We need the rod that works a humanoid robot's ankle from a crank higher up in the shin. It carries a bought male rod end at each end, M8 with right-hand thread. A rod end's shank reaches 42 mm from the centre of its eye, and the last 25 mm are threaded. A 4 mm high lock nut sits on each shank against your part.

With the foot level, the two eye centres are 269.4 mm apart. The fitter must be able to shorten that by a few millimetres when he zeroes the joint. At the ankle's peak torque of 88 N m, which the controller never exceeds, and with the foot at the end of its travel, the effective lever is 24.6 mm, so the rod sees 3.6 kN in push or pull. It swings with the leg, so grams count. Its lower end comes out of the shin's shell at the ankle. Indoor use. 200 a year.

Push decides the diameter. A 12 mm round bar has I = 1,018 mm⁴, and over 269 mm between the eyes it buckles at about 9.8 kN, 2.7 times the load; the thinner shanks take a little off that. At 10 mm the margin would be 1.3, with only 1 mm of wall round the M8 thread.

At the threaded ends 63 mm² are left, so 3.6 kN makes 57 MPa, which is little for 7075-T6. Steel of the same size would weigh nearly three times as much.

The bar is 213 mm long. That leaves 28.2 mm to each eye centre, so 13.8 mm of each shank is in the thread, 1.7 diameters. The full thread is 17 mm deep, which gives about 3 mm of shortening at each end. Drawn bar already has the right outside, so the rod is only sawn to length and tapped at both ends in a jig.

CAD program (FreeCAD, mm):

```python
"""Ankle rod."""

import FreeCAD as App
import Part
from FreeCAD import Vector

X = Vector(1, 0, 0)
Y = Vector(0, 1, 0)
Z = Vector(0, 0, 1)
SHIN = 385
CALF_DROP = 117  # ankle pitch module below the knee
CALF = Vector(0, 0, -CALF_DROP)
ANKLE = Vector(0, 0, -SHIN)
ANKLE_LEVER, CRANK_RADIUS, CRANK_REST, ROD_END_X = Vector(0, 36, -9), 29, -19, -30.5  # CRANK_REST: degrees from level, standing
ROD_END = (24, 9, 15.9, 12, 42)
ROD_THREAD = 8
ROD_PITCH = 1.25


def rod(d, start, way, length):
    """A cylinder from start along way."""
    return Part.makeCylinder(d / 2, length, start, way)


CRANK_PIN = App.Rotation(X, CRANK_REST).multVec(Y * CRANK_RADIUS)
ROD_SPAN = ANKLE + ANKLE_LEVER - CALF - CRANK_PIN - X * ROD_END_X
ROD_DIAMETER, ROD_HOLD = 12, 14
ROD_LENGTH = round(ROD_SPAN.Length - 2 * (ROD_END[4] - ROD_HOLD))


def make_ankle_rod():
    bar = rod(ROD_DIAMETER, Vector(0, 0, 0), Z, ROD_LENGTH)
    depth = ROD_HOLD + 3
    core, run_out = ROD_THREAD - ROD_PITCH, 2 * ROD_PITCH
    for z, way in ((0, Z), (ROD_LENGTH, Z * -1)):
        bar = bar.cut(rod(ROD_THREAD, Z * z, way, depth))
        bar = bar.cut(rod(core, Z * z, way, depth + run_out))
    return bar


result = make_ankle_rod()
Part.show(result)
```
